This housing joins a welding robot's lower arm to its forearm. Datum: elbow axis along y; x forward, z up; mm.

- **Elbow reducer:** face y −59, Ø113 spigot, 16 M5 on Ø123.
- **Elbow motor:** face y 25, Ø110 pilot, four M8 on Ø145; shaft seal 30 × 47 × 7.
- **Roll axis:** along x at z 155. Front x 195: bearing Ø100 × 13, retainer with six M4 on Ø116. Rear x 47: motor flange, Ø66 pilot, four M4 on Ø75. Gear ring: Ø60, seat x 56.5, twelve M3 on Ø54; its cup, Ø43, reaches x 78; then a 28 × 40 × 7 seal.
- **Harness:** in from the right, out at the rear; its wrist branch returns there and winds round the roll shaft, out to radius 52, x 80 to 165.
- **Wire feeder, 9 kg:** four M8 at x 66 and 139, y ±34, z 230.
- **Stop pads, 20 × 20:** touch from below at (122, −77, 45) and from behind at (47, −73, 122).
- **Covers:** motor cover at the rear, x 47, three M4; harness box on the right, y −72, four M4, and a cable support on two more.
- **Zero pin:** Ø6, along y at x 28, z −89.

Peak 610 N m. Every kilogram loads the shoulder. 1,000 a year.

The casing hangs at the end of the lower arm, so it is aluminium A356. Two crossed axes with a chamber round one of them call for a cored casting, and 1,000 a year suits sand.

The roll housing is a Ø140 tube with a Ø124 chamber, which leaves 8 mm walls. A nose inside the chamber holds the gear cup and its seal, so the harness winds round it outside the grease. A window on the right and two holes in the rear wall let the harness through. The mould parts through the roll axis.

The front wall is 23 mm thick. The bearing seat is 15 deep, which leaves an 8 mm shoulder.

Sixteen M5 carry the elbow's peak: 610 / 0.0615 / 16 = 620 N each, by friction. At 6 N m they clamp with about 6 kN, enough to hold that.

Cast lugs meet the stop pads. At the peak, the lower one takes 610 / 0.122 = 5 kN. The rear one takes as much. If it ended at the harness box's seat, y −72, it would back only 9 of its pad's 20 mm: 5,000 / (9 × 20) = 28 N/mm², where a fully backed pad bears 12.5. So it runs on to y −84, 7 mm thick and milled to x 47 right to its end, and the milling of the seat goes round it. Beyond the seat it takes 11 × 20 × 12.5 = 2,750 N, 5.5 mm out on average. That bends it at 93 N/mm² if only 20 mm of its width bears, and A356-T6 yields at 165. The harness box's flange starts at x 52 and would strike the lug, so the box's designer is asked for a notch in it, 3 mm deep to x 55, from z 108 to 158. Pads on top of the tube are milled for the feeder.

The model, in CadQuery:

```python
"""Elbow casing."""

import math
import cadquery as cq


def polar(r, angle, centre=(0, 0)):
    return centre[0] + r * math.cos(math.radians(angle)), centre[1] + r * math.sin(math.radians(angle))


def ring(d, count, start=0, centre=(0, 0)):
    return [polar(d / 2, start + 360 * k / count, centre) for k in range(count)]


def grid(first, second):
    return [(a, b) for a in first for b in second]


def rect(a0, b0, a1, b1, r=0):
    return [(a0, b0, r), (a1, b0, r), (a1, b1, r), (a0, b1, r)]


ROLL_Z = 155
CENTRE = (0, 0)
ROLL = (0, ROLL_Z)
DRAFT = 1.5
STOCK = 3
LEAD_IN = 0.5
DRILL_POINT = 140
PRESS = 0.01
PIPE_EIGHTH = 9.73
PITCH = {3: 0.5, 4: 0.7, 5: 0.8, 6: 1, 8: 1.25, PIPE_EIGHTH: 0.907, 10: 1.5, 12: 1.75, 16: 2}
TAP_DRILL = {3: 2.5, 4: 3.3, 5: 4.2, 6: 5, 8: 6.8, PIPE_EIGHTH: 8.8, 10: 8.5, 12: 10.2, 16: 14}
CLEAR = {3: 3.4, 4: 4.5, 5: 5.5, 6: 6.6, 8: 9, 10: 11, 12: 13, 16: 18}
GLAND_WIDTH = 1.25
GLAND_DEPTH = 0.8
ZERO_PIN = 6  # shoulder and elbow are zeroed by a pin through two lugs, the other axes by two dots that line up
SMALL_SPIGOT, SMALL_CASE_CIRCLE = 113, 123
CASE_SCREWS = 16
ELBOW_MOTOR_SPIGOT, ELBOW_MOTOR_CIRCLE = 110, 145
MOTOR_WELL, INPUT_SEAL, INPUT_WAY = 33, (30, 47, 7), 36
WAVE_17_SPLINE, WAVE_17_CIRCLE, WAVE_17_SCREWS, WAVE_17_CUP = 60, 54, 12, 43

ELBOW_ZERO = (28, -89)
CASING_RIGHT, ELBOW_MOTOR_Y, ELBOW_HOUSING_D = -59, 25, 152
TUBE_D, TUBE_BACK, TUBE_FRONT, CHAMBER_D = 140, 47, 195, 124
CASING_WEB = [(20, -40), (100, 28, 20), (126, 38, 10), (182, 96), (182, 140), (52, 140), (52, 74, 6), (0, 60)]
CASING_WEDGE = [(72, 30, 4), (146, 100, 6), (146, 140), (72, 140)]
TUBE_PAD, TUBE_PAD_Y, WEDGE_Y = rect(146, 150, 190, 176, 3), 73, 64
TUBE_PAD_THREADS, WEDGE_THREADS = grid((156, 180), [163]), grid((86, 130), [110])  # for the user's brackets
CASING_LUG, CASING_LUG_Y = rect(14, -97, 42, -50, 5), (-44, 10)  # it takes the zero pin
CHIN_LUG, CHIN_LUG_Y = rect(106, 43, 138, 72, 5), -90  # the lugs meet the elbow's pads
NAPE_LUG, NAPE_LUG_Y, NAPE_THICK = rect(TUBE_BACK - 4, 106, 60, 160, 3), -84, 7  # as cast; it is milled to its thickness beyond the box's seat
ROLL_INLET, ROLL_PILOT, ROLL_PILOT_DEPTH = (61, ROLL_Z), 66, 5.5
WRIST_WAY = (-48, 141)  # the wrist harness passes from its plugs under the motor cover into the chamber
CASING_HOLLOW = [(80, 48, 8), (118, 50, 8), (160, 104, 4), (80, 104, 4)]
FEEDER_PADS, FEEDER_PAD_TOP = (66, 139), ROLL_Z + 75
FEEDER_PAD_SCREWS = grid(FEEDER_PADS, (-34, 34))
ELBOW_BOX_Y = -72
CASING_WINDOW = rect(78, 151, 164, 204, 14)
ELBOW_BOX_SCREWS = [(61, 116), (61, 202), (186, 130), (186, 188)]
SUPPORT_SCREWS = [polar(u, 45, polar(29, -45, (140, 152))) for u in (-6, 6)]
ELBOW_MOTOR_SCREWS, ELBOW_OUTLET = ring(ELBOW_MOTOR_CIRCLE, 4, 45), (0, -35)
ROLL_SPLINE_X, ROLL_NOSE_X, ROLL_SEAL, ROLL_BEARING, CHAMBER_BACK, CHAMBER_FRONT = 56.5, 92, (28, 40, 7), (70, 100, 13), 66, 172
ROLL_FLANGE_SCREWS, RETAINER_SCREWS = ring(75, 4, 0, ROLL), ring(116, 6, 30, ROLL)
RETAINER_SPIGOT, REAR_WAY, CHAMBER_TIE = 2, (-38, 118), (-34, 189)
COVER_SCREWS = [(0, 220), (-64, 150), (64, 150)]


def way(side):
    return tuple(float(side[0] + "1") * (axis == side[1]) for axis in "XYZ")


def point(side, level, a=0, b=0):
    return {"X": (level, a, b), "Y": (a, level, b), "Z": (a, b, level)}[side[-1]]


def spot(side, level, a=0, b=0):
    """A place on a face, its z looking out of the face."""
    x_dir = (0, 1, 0) if side[1] == "X" else (1, 0, 0)
    return cq.Location(cq.Plane(point(side, level, a, b), x_dir, way(side)))


def outline(corners):
    """A sketch through corners (a, b) or (a, b, radius)."""
    points = [c[:2] for c in corners]
    sketch = cq.Sketch().polygon([*points, points[0]])
    for a, b, r in (c for c in corners if len(c) > 2 and c[2]):
        sketch = sketch.vertices(cq.selectors.NearestToPointSelector((a, b, 0))).fillet(r).reset()
    return sketch


def disc(d):
    return cq.Sketch().circle(d / 2)


def pad(axis, start, end, sketch, draft=0, edge=0):
    """Extrudes a sketch or a list of corners along an axis, with draft and a rounded far edge."""
    plane = {"X": "YZ", "Y": "XZ", "Z": "XY"}[axis]
    length = start - end if axis == "Y" else end - start  # the normal of XZ is -Y
    boss = (
        cq.Workplane(plane, origin=point(axis, start))
        .placeSketch(outline(sketch) if isinstance(sketch, list) else sketch)
        .extrude(length, taper=draft)
    )
    if edge:
        boss = boss.faces((">" if end > start else "<") + axis).edges().fillet(edge)
    return boss


def spun(corners, at):
    """Revolves corners (radius, z) or (radius, z, fillet) about the z of a place."""
    round_body = cq.Workplane("XZ").placeSketch(outline(corners)).revolve(360, (0, 0, 0), (0, 1, 0))
    return cq.Workplane(obj=round_body.val().moved(at))


def holes(side, level, points, profile):
    """What one feature takes away: a solid for each of its places."""
    return [spun(profile, spot(side, level, *p)).val() for p in points]


def facing(side, level, box, stock=6, corner=10):
    end = level + int(side[0] + "1") * (stock + 0.2)
    return [pad(side[1], level, end, rect(*box, corner)).val()]


def bore(side, level, points, d, depth, lead_in=0):
    r = d / 2
    lead = [(r + lead_in, 0), (r, -lead_in)] if lead_in else [(r, 0)]
    return holes(side, level, points, [(0, 0), *lead, (r, -depth), (0, -depth)])


def drill(side, level, points, d, depth, sink=0):
    r, tip = d / 2, 1 / math.tan(math.radians(DRILL_POINT / 2))
    lead = [(sink / 2, 0), (r, r - sink / 2)] if sink else [(r, 0)]
    return holes(side, level, points, [(0, 0), *lead, (r, -depth), (0, -depth - r * tip)])


def stepped(side, level, points, d, depth, core, deep):
    """A hole with the drill's smaller diameter going on under it."""
    r, tip = d / 2, 1 / math.tan(math.radians(DRILL_POINT / 2))
    profile = [(0, 0), (r, 0), (r, -depth), (core, -depth), (core, -deep), (0, -deep - core * tip)]
    return holes(side, level, points, profile)


def ream(side, level, points, d, depth):
    return stepped(side, level, points, d, depth, d / 2 - 0.1, depth + 1)


def tap(side, level, points, d, depth, drilled=0):
    return stepped(side, level, points, d, depth, TAP_DRILL[d] / 2, drilled or depth + 3 * PITCH[d])


CASING_CUTS = {
    "reducer face": bore("-Y", CASING_RIGHT - STOCK, [CENTRE], ELBOW_HOUSING_D + 2, STOCK),
    "case seat": bore("-Y", CASING_RIGHT, [CENTRE], SMALL_SPIGOT, 16, LEAD_IN),
    "case threads": tap("-Y", CASING_RIGHT, ring(SMALL_CASE_CIRCLE, CASE_SCREWS, 180 / CASE_SCREWS), 5, 14),
    # The box's seat is milled in three fields round the nape lug
    "box face": facing("-Y", ELBOW_BOX_Y, (TUBE_BACK + NAPE_THICK, 94, 200, 224), ELBOW_BOX_Y - NAPE_LUG_Y),
    "box face under lug": facing("-Y", ELBOW_BOX_Y, (36, 84, 90, 110), ELBOW_BOX_Y - NAPE_LUG_Y),
    "box face over lug": facing("-Y", ELBOW_BOX_Y, (36, 156, 90, 234), ELBOW_BOX_Y - NAPE_LUG_Y),
    "box threads": tap("-Y", ELBOW_BOX_Y, ELBOW_BOX_SCREWS + SUPPORT_SCREWS, 4, 8),
    "zero pin hole": ream("-Y", CASING_LUG_Y[0], [ELBOW_ZERO], ZERO_PIN, 26),
    "zero pin way": drill("+Y", CASING_LUG_Y[1], [ELBOW_ZERO], CLEAR[ZERO_PIN], 30),
    "motor face": facing("+Y", ELBOW_MOTOR_Y, (-71, -71, 71, 71), STOCK),
    "motor well": bore("+Y", ELBOW_MOTOR_Y, [CENTRE], ELBOW_MOTOR_SPIGOT, MOTOR_WELL, LEAD_IN),
    "seal seat": bore("+Y", ELBOW_MOTOR_Y - MOTOR_WELL, [CENTRE], INPUT_SEAL[1], INPUT_SEAL[2], LEAD_IN),
    "input way": bore("+Y", ELBOW_MOTOR_Y - MOTOR_WELL - INPUT_SEAL[2], [CENTRE], INPUT_WAY, 16),
    "motor threads": tap("+Y", ELBOW_MOTOR_Y, ELBOW_MOTOR_SCREWS, 8, 16),
    "front face": facing("+X", TUBE_FRONT, (-74, ROLL_Z - 74, 74, ROLL_Z + 74), 5),
    "bearing seat": bore("+X", TUBE_FRONT, [ROLL], ROLL_BEARING[1] - PRESS, RETAINER_SPIGOT + ROLL_BEARING[2], LEAD_IN),
    "retainer threads": tap("+X", TUBE_FRONT, RETAINER_SCREWS, 4, 10),
    "back face": facing("-X", TUBE_BACK, (NAPE_LUG_Y - 2, 80, 76, 230), 5),
    "O-ring recess": bore("-X", TUBE_BACK, [ROLL], ROLL_PILOT + 2 * GLAND_WIDTH, GLAND_DEPTH),
    "flange pilot": bore("-X", TUBE_BACK, [ROLL], ROLL_PILOT, ROLL_PILOT_DEPTH),
    "spline seat": bore("-X", TUBE_BACK + ROLL_PILOT_DEPTH, [ROLL], WAVE_17_SPLINE, ROLL_SPLINE_X - TUBE_BACK - ROLL_PILOT_DEPTH),  # flange and spline have the lead-ins
    "cup room": bore("-X", ROLL_SPLINE_X, [ROLL], WAVE_17_CUP + 2, 23.5),
    "roll seal seat": bore("-X", ROLL_SPLINE_X + 23.5, [ROLL], ROLL_SEAL[1], ROLL_SEAL[2], LEAD_IN),
    "spline threads": tap("-X", ROLL_SPLINE_X, ring(WAVE_17_CIRCLE, WAVE_17_SCREWS, 180 / WAVE_17_SCREWS, ROLL), 3, 7),
    "flange threads": tap("-X", TUBE_BACK, ROLL_FLANGE_SCREWS + COVER_SCREWS, 4, 9.2, 10.4),
    "tie mount hole": drill("-X", TUBE_BACK, [CHAMBER_TIE], CLEAR[4], 21),
    "roll inlet face": bore("+Y", TUBE_D / 2, [ROLL_INLET], 10, 1),
    "roll inlet": tap("+Y", TUBE_D / 2 - 1, [ROLL_INLET], 6, 8),
    "roll inlet way": drill("+Y", TUBE_D / 2 - 1, [ROLL_INLET], 4, 48),
    "tube pad threads": tap("+Y", TUBE_PAD_Y, TUBE_PAD_THREADS, 4, 6),
    "wedge threads": tap("+Y", WEDGE_Y, WEDGE_THREADS, 6, 9),
    "cable way": drill("-X", TUBE_BACK, [REAR_WAY], 23, 22, 25),
    "wrist cable way": drill("-X", TUBE_BACK, [WRIST_WAY], 16, 22, 17),
    "feeder pads": facing("+Z", FEEDER_PAD_TOP, (48, -50, 158, 50), 5),
    "feeder threads": tap("+Z", FEEDER_PAD_TOP, FEEDER_PAD_SCREWS, 8, 16.5, 18.5),
    "outlet face": bore("-Z", -ELBOW_HOUSING_D / 2, [ELBOW_OUTLET], 14, 3),
    "grease outlet": tap("-Z", 3 - ELBOW_HOUSING_D / 2, [ELBOW_OUTLET], PIPE_EIGHTH, 8.5, 27),
}


def machine(piece, cuts):
    """Takes a piece's faces, bores and holes off it."""
    tools = [solid for cut in cuts.values() for solid in cut]
    return cq.Workplane(obj=piece.val().cut(*tools).clean())


def casing_skin():
    r = TUBE_D / 2
    skin = spun([(0, TUBE_BACK - 5), (r, TUBE_BACK - 2), (r, TUBE_FRONT + 2), (0, TUBE_FRONT + 5)], spot("+X", 0, *ROLL))
    for end in (-44, ELBOW_MOTOR_Y - 2):
        skin = skin.union(pad("Y", 0, end, CASING_WEB, DRAFT, 4))
    skin = skin.union(pad("Y", 0, CASING_RIGHT - STOCK, disc(ELBOW_HOUSING_D), DRAFT))
    for end in (-12, ELBOW_MOTOR_Y + STOCK):
        skin = skin.union(pad("Y", 0, end, rect(-67, -67, 67, 67, 22), DRAFT, 2))
    skin = skin.union(pad("Y", 0, ELBOW_MOTOR_Y - 4, disc(ELBOW_HOUSING_D), DRAFT, 4))
    for end in CASING_LUG_Y:
        skin = skin.union(pad("Y", 0, end, CASING_LUG, DRAFT, 2))
    skin = (
        skin.union(pad("Y", 10, WEDGE_Y, CASING_WEDGE, DRAFT, 2))
        .union(pad("Y", WEDGE_Y, TUBE_PAD_Y, TUBE_PAD, 3))
        .union(pad("Y", 0, CHIN_LUG_Y, CHIN_LUG, DRAFT, 2))
        .union(pad("Y", 0, NAPE_LUG_Y, NAPE_LUG, 1.1))
        .union(pad("Y", 0, ELBOW_BOX_Y - STOCK, rect(50, 97, 194, 221, 14), 1.1))
    )
    for end in (-61, 61):
        skin = skin.union(pad("Y", 0, end, rect(TUBE_BACK - 4, 83, CHAMBER_BACK, 190, 3), 1.1))
    skin = skin.cut(pad("Y", CASING_RIGHT - STOCK, -30, disc(100), 3, 4))
    skin = skin.cut(pad("Y", ELBOW_MOTOR_Y + STOCK, 1, disc(ELBOW_MOTOR_SPIGOT - 5), 3, 4))
    for x in FEEDER_PADS:
        for end in (-45, 45):
            skin = skin.union(pad("Y", 0, end, rect(x - 13, ROLL_Z + 30, x + 13, FEEDER_PAD_TOP + 4, 4), DRAFT, 2))
    return skin


def casing_rooms():
    """The chamber in which the wrist wires wind round the roll shaft, its window, and the hollow of the web."""
    r = CHAMBER_D / 2
    rooms = spun([(0, 15), (16, 15), (16, ROLL_NOSE_X), (28, ROLL_NOSE_X, 4), (31, CHAMBER_BACK, 3),
                  (r, CHAMBER_BACK, 3), (r, CHAMBER_FRONT, 6), (45, CHAMBER_FRONT, 2),
                  (45, TUBE_FRONT + 45), (0, TUBE_FRONT + 47)], spot("+X", 0, *ROLL))
    rooms = rooms.union(pad("Y", -35, ELBOW_BOX_Y - 25, CASING_WINDOW, DRAFT))
    for end in (-35, 14):
        rooms = rooms.union(pad("Y", 0, end, CASING_HOLLOW, DRAFT))
    return rooms


result = machine(casing_skin().cut(casing_rooms()), CASING_CUTS)
```
